Job: close the opening in a robot's hood roof through which the hydraulic tank is filled and its filters are changed.

- The roof is flat, 2 mm thick. The opening is 140 mm wide and 390 mm long, with 30 mm corners.
- Four threaded M10 posts are welded under the roof, 90 mm to each side of the opening's centre and 170 mm ahead of and behind it. Clearance holes in the roof lead to them.
- The roof's front edge lies 220 mm ahead of the centre.
- The filters below have their own seals, so rain must be shed but the joint need not be watertight.
- Taken off by hand at every filter change; it must not rattle.
- One per machine, 60 a year.

Nothing here needs more than a flat sheet. The lid measures 210 × 430 mm, so it laps the roof by 35 mm at the sides, where the screws are, and by 20 mm at the ends. That sheds rain, and its front edge stays 5 mm behind the roof's.

It is cut from the same 2 mm as the roof and weighs 0.21 × 0.43 × 2 × 7.85 = 1.4 kg, which one hand can lift. DC01 gives a smooth face for paint.

Four 11 mm holes lie 15 mm from the long edges and match the posts. An M10 × 20 bolt passes lid and roof and still has 16 mm left for the post, so it clamps the sheets firmly together.

The corners are rounded to 15 mm, for hands. Laser cutting is the only forming step.

The part in FreeCAD (millimetres):

```python
"""Oil lid."""

import FreeCAD as App
import Part
from FreeCAD import Vector


def corners(wide, deep, centre=(0, 0)):
    return [(centre[0] + i * wide / 2, centre[1] + j * deep / 2) for i in (-1, 1) for j in (-1, 1)]


CLEAR = {3: 3.4, 4: 4.5, 5: 5.5, 6: 6.6, 8: 9, 10: 11, 12: 13.5, 16: 17.5}
TANK_LID = (210, 430)
TANK_LID_SCREWS = corners(180, 340)
SKIN_T = 2

wide, deep = TANK_LID
part = Part.makeBox(wide, deep, SKIN_T, Vector(-wide / 2, -deep / 2, 0))
upright = [e for e in part.Edges if abs(e.CenterOfMass.z - SKIN_T / 2) < 1e-6]
part = part.makeFillet(15, upright)

holes = [Part.makeCylinder(CLEAR[10] / 2, SKIN_T + 2, Vector(x, y, -1)) for x, y in TANK_LID_SCREWS]
part = part.cut(holes)

result = part
Part.show(result)
```
